- Job: lower half of a toy caterpillar's tail, which trails behind the body on its own roller.
- Datum: vertical axis of the joint ahead (x = 0, rear positive), middle plane, floor.
- Joint: a 6.3 mm post with a shoulder 8.2 mm across at z 7.9, on which the tail rests and turns 15° each way. The socket round it admits a ball of 12.3 mm radius.
- Upper half: rim at z 16.7, 34.8 mm wide; pegs 2 mm thick, 2.5 mm long, at x 22.7, y ±9.5; screw boss on x 11.2, for a 2 x 8 screw driven from below.
- Roller: 13 mm across, 3.6 mm wide, axis at x 21.5, z 6.5, with 2 mm pivots to y ±4. The upper half bears on them; here they must only not drop out.
- Tail ornament: a 7 x 4 mm neck at z 14.5, behind a flange 10 x 6.2 mm whose rear face is at x 29.8. It may be pulled with 90 N; about 60 N of that reaches the lower joint.
- 200,000 a year.

Roller and ornament have to be laid in from above, so their seats open upward, and this injection-moulded ABS shell needs no slide. Walls are 1.3 mm.

Its neck is a ball of 11.8 mm radius with a 6.6 mm eye. The ring ahead of the post is the thinnest place under load: 60 / (2 x 1.4 x 1.3) = 16 MPa. That should hold, but it is the place to watch in a pull test.

The rear end is filled behind x 30, so the ornament's flange bears on a solid pad through a notch 7.2 mm wide. Below the seam it has about 21 mm² to lean on, or 4 MPa.

The roller runs in a slot 4.2 mm wide between two ribs. Their notches leave 0.3 mm under the pivots, which keeps the roller in when the toy is lifted. The screw head sits in a 4.3 mm well. Two hollow feet end 0.8 mm above the floor.

The model, in build123d:

```python
"""Tail bottom.

Here x = 0 lies 15.2 mm behind the axis of the joint ahead, so the brief's x is this x + 15.2; z = 0 is the floor.
"""

import math
from collections import namedtuple
from functools import cache
from build123d import *

WALL = 1.3
DRAFT = 0.6
SEAM_Z = 16.5  # the level seam
REVEAL = 0.2  # open width of every seam
TOP_Z = SEAM_Z + REVEAL
ROOT = 0.4  # ribs and bosses end this far under the skin
TAB_H, TAB_REACH, TAB_PLAY = 1.6, 3.4, 0.1  # ribs that reach over a seam and line the shells up
TAIL_TABS = (-3.5,)
FAR = 60  # beyond every shell
Skin = namedtuple("Skin", "x z front rear half up down full_front full_rear full_up full_down front_tip rear_tip")
TAIL = Skin(0, SEAM_Z, 10.4, 17.3, 17.4, 15.9, 13.8, 3, 2.3, 2, 2.4, 0, -1.5)
PITCH = 19.6
POST_X = 4.4  # a segment's post, behind its middle
EYE_X = POST_X - PITCH  # its neck's eyes
NECK_R, NECK_UP, NECK_DOWN = 11.8, 11.2, 9.6
NECK_TOP, NECK_BOTTOM = SEAM_Z + 10.4, SEAM_Z - 8.5  # flats round the eyes
NECK_FRONT = 2.2
NECK_LOBE_R = 4.8
LOWER_EYE_D = 6.6
RIB = 1.1
PEG_D = 2
PEG_PLAY = 0.2
PEG_BOSS_D = 4.2
PEG_POST_D = 3
TAIL_PEGS = [(7.5, side * 9.5) for side in (-1, 1)]
CLEAR_D = 2.3
WELL_D = 4.3
TOWER_D = 6.2
WELL_FLOOR = 1.2
POST_SEAT_Z = 14.3
TAIL_SCREW_X = -4
Stub = namedtuple("Stub", "x y z radius length")
TAIL_FOOT = Stub(2.4, 9.9, 10.5, 6.1, 9.7)
TIP_Z, TIP_ROOT_X = 14.5, 17.4
TIP_NECK = (2.8, 7, 4)  # length, width, height
TIP_SEAT_X = TIP_ROOT_X - TIP_NECK[0] + 0.2  # the flat on which that flange bears
ROLLER_X, ROLLER_D, ROLLER_W, ROLLER_PIN_D, ROLLER_PIN_L = 6.3, 13, 3.6, 2, 8
ROLLER_RIB_Y = 2.8
ROLLER_RIB_L = 5


def polar(radius, angle, about=(0, 0)):
    return about[0] + radius * math.cos(math.radians(angle)), about[1] + radius * math.sin(math.radians(angle))


PLAY = 0.2


def slope(angle):
    return math.tan(math.radians(angle))


def rounded(angle, fullness):
    """A point of the unit superellipse."""
    c, s = polar(1, angle)
    radius = (abs(c) ** fullness + abs(s) ** fullness) ** (-1 / fullness)
    return radius * c, radius * s


def hoop(body, inset, x, size=1, tip=0):
    """A cross section of a body, shrunk toward its tip."""
    points = []
    for angle in range(-90, 270, 10):
        above = 0 < angle < 180
        across, high = rounded(angle, body.full_up if above else body.full_down)
        points.append(Vector(x, size * across * (body.half - inset), body.z + tip * (1 - size) + size * high * ((body.up if above else body.down) - inset)))
    return Wire([Edge.make_spline(points, periodic=True, parameters=list(range(len(points) + 1)))])


@cache
def skin(body, inset=0):
    """A body's solid, lofted through its hoops; inset gives the room inside it."""
    hoops = []
    for angle in (1, 4, *range(10, 171, 10), 176, 179):
        reach, fullness, tip = (body.front, body.full_front, body.front_tip) if angle < 90 else (body.rear, body.full_rear, body.rear_tip)
        along, size = rounded(angle, fullness)
        hoops.append(hoop(body, inset, body.x - along * (reach - inset), size, tip))
    return Solid.make_loft(hoops)


def block(x=(-FAR, FAR), y=(-FAR, FAR), z=(-FAR, 2 * FAR)):
    (x0, x1), (y0, y1), (z0, z1) = sorted(x), sorted(y), sorted(z)
    return Solid.make_box(x1 - x0, y1 - y0, z1 - z0, Plane(origin=(x0, y0, z0)))


def rod(start, end, d, draft=0.0):
    """A round of diameter d at start, which widens toward end by the draft."""
    way = Vector(end) - Vector(start)
    plane = Plane(origin=start, z_dir=way)
    return Solid.make_cone(d / 2, d / 2 + way.length * slope(draft), way.length, plane) if draft else Solid.make_cylinder(d / 2, way.length, plane)


def upright(at, z0, z1, d, draft=0.0):
    return rod((*at, z0), (*at, z1), d, draft)


def lead_in(mouth, way, d, size=0.3):
    """The chamfer at the mouth of a bore that runs along way."""
    way = Vector(way)
    return rod(Vector(mouth) + way * (size + 0.1), Vector(mouth) - way * 0.1, d - 0.2, 45)


def rib(tip, way, width, thickness, height):
    """A drafted rib. tip: the middle of its free edge; way: toward its root; width lies along x, or along z for a rib along x."""
    way, grow = Vector(way), 2 * height * slope(DRAFT)
    root = Plane(origin=Vector(tip) + way * height, x_dir=(0, 0, 1) if way.X else (1, 0, 0), z_dir=-way)
    return Solid.extrude_taper(Face.make_rect(width + grow, thickness + grow, root), -way * height, DRAFT)


def spheroid(stub, way, side=1, inset=0):
    """A foot or hand: half an egg that points along way, and its other half inside the shell."""
    with BuildPart() as egg:
        with BuildSketch(Plane.XZ):
            Ellipse(stub.radius - inset, stub.length - inset)
            split(bisect_by=Plane.YZ)
        revolve(axis=Axis.Z)
    return Plane(origin=(stub.x, side * stub.y, stub.z), x_dir=(0, -side, 0), z_dir=way).location * egg.solid()


def tabs(body, places):
    """Ribs on a lower shell's flanks, whose tips stand inside the upper shell."""
    room = (skin(body, ROOT) & half(-1)).fuse(skin(body, WALL + TAB_PLAY))
    return [rib((x, side * body.half, SEAM_Z + TAB_H), (0, 0, -1), RIB, 2 * TAB_REACH, 12) & room for x in places for side in (-1, 1)]


def half(side):
    """All that lies above (1) or below (-1) the level seam."""
    return block(x=(-FAR, 2 * FAR), z=(TOP_Z, 2 * FAR) if side > 0 else (-FAR, SEAM_Z))


@cache
def neck(x, inset=0):
    """The ball by which a segment turns in the one ahead."""
    with BuildPart() as ball:
        with BuildSketch(Plane.XZ):
            with BuildLine():
                EllipticalCenterArc((0, SEAM_Z), NECK_R - inset, NECK_UP - inset, start_angle=0, arc_size=90)
                Line((0, SEAM_Z + NECK_UP - inset), (0, SEAM_Z - NECK_DOWN + inset))
                EllipticalCenterArc((0, SEAM_Z), NECK_R - inset, NECK_DOWN - inset, start_angle=270, arc_size=90)
            make_face()
        revolve(axis=Axis.Z)
        add(block(z=(NECK_BOTTOM + inset, NECK_TOP - inset)), mode=Mode.INTERSECT)
    return Location((x, 0, 0), (0, 0, 180)) * ball.solid()


def ahead_of_neck(side):
    """What is cut from a neck's front, leaving a lobe round each eye."""
    with BuildPart() as cut:
        add(block(x=(-FAR, EYE_X), z=(SEAM_Z - 1, SEAM_Z + 12)))
        with BuildSketch(Plane.XY.offset(SEAM_Z - 1)):
            with Locations((EYE_X - NECK_FRONT, 0)):
                Rectangle(FAR, 3 * FAR, align=(Align.MIN, Align.CENTER))
            with Locations((EYE_X, 0)):
                Circle(NECK_LOBE_R)
        extrude(amount=13, taper=DRAFT, mode=Mode.SUBTRACT)
    return cut.part if side > 0 else cut.part.mirror(Plane.XY.offset(SEAM_Z))


def end_pad(x, side):
    """Fills a shell's rear end behind x."""
    return (Location((x, 0, SEAM_Z), (0, -side * DRAFT, 0)) * block(x=(0, 10), y=(-25, 25), z=(-25, 25))) & half(side)


def tower(at, seat_z):
    """The hollow post in which a screw's head sits."""
    top = seat_z + WELL_FLOOR
    return upright(at, top - 0.3, 0, TOWER_D, DRAFT).fuse(upright(at, top - 0.3, top, TOWER_D, -45))


def well(at, seat_z):
    return upright(at, seat_z, -1, WELL_D, DRAFT).fuse(upright(at, seat_z, seat_z + WELL_FLOOR, CLEAR_D))


def peg_posts(places, side):
    return [upright(at, SEAM_Z, SEAM_Z + side * 18, PEG_POST_D if side > 0 else PEG_BOSS_D, DRAFT) for at in places]


def peg_holes(places):
    return [upright(at, SEAM_Z, SEAM_Z - 9, PEG_D + PEG_PLAY, -DRAFT).fuse(lead_in((*at, SEAM_Z), (0, 0, -1), PEG_D + PEG_PLAY)) for at in places]


def stubs(stub, inset=0):
    return [spheroid(stub, (0, 0, -1), side, inset) for side in (-1, 1)]


def lower_shell(body, foot):
    """A lower shell with its neck and two hollow feet."""
    with BuildPart() as shell:
        add([skin(body), neck(EYE_X), *stubs(foot)])
        add([skin(body, WALL).fuse(neck(EYE_X, WALL), *stubs(foot, WALL))], mode=Mode.SUBTRACT)
        add(half(-1), mode=Mode.INTERSECT)
    return shell.part


ROLLER_RIB_Z = (ROLLER_D + ROLLER_PIN_D) / 2 + 0.05


def tip_notch():
    return block((TIP_ROOT_X - 5, FAR), (-(TIP_NECK[1] + PLAY) / 2, (TIP_NECK[1] + PLAY) / 2), (TIP_Z - (TIP_NECK[2] + PLAY) / 2, FAR))


with BuildPart() as shell:
    add([tower((TAIL_SCREW_X, 0), POST_SEAT_Z), *peg_posts(TAIL_PEGS, -1), end_pad(TIP_SEAT_X, -1)])
    add([rib((ROLLER_X, side * ROLLER_RIB_Y, ROLLER_RIB_Z), (0, 0, -1), ROLLER_RIB_L, RIB, 6) for side in (-1, 1)])
    add(skin(TAIL, ROOT).fuse(*stubs(TAIL_FOOT, ROOT)), mode=Mode.INTERSECT)
    add(lower_shell(TAIL, TAIL_FOOT))
    add(tabs(TAIL, TAIL_TABS))
    add([ahead_of_neck(-1), upright((EYE_X, 0), 0, SEAM_Z, LOWER_EYE_D), well((TAIL_SCREW_X, 0), POST_SEAT_Z), *peg_holes(TAIL_PEGS), tip_notch()], mode=Mode.SUBTRACT)
    with BuildSketch() as roller_slot:
        with Locations((ROLLER_X, 0)):
            RectangleRounded(ROLLER_D + 0.8, ROLLER_W + 0.6, 0.5)
    extrude(roller_slot.sketch, amount=ROLLER_D, mode=Mode.SUBTRACT)
    with BuildSketch(Plane.XZ) as notches:
        with Locations((ROLLER_X, ROLLER_D / 2 + 1 - PLAY)):
            SlotCenterToCenter(2, ROLLER_PIN_D + PLAY, rotation=90)
    extrude(notches.sketch, amount=ROLLER_PIN_L / 2 + PLAY, both=True, mode=Mode.SUBTRACT)

result = shell.part
```
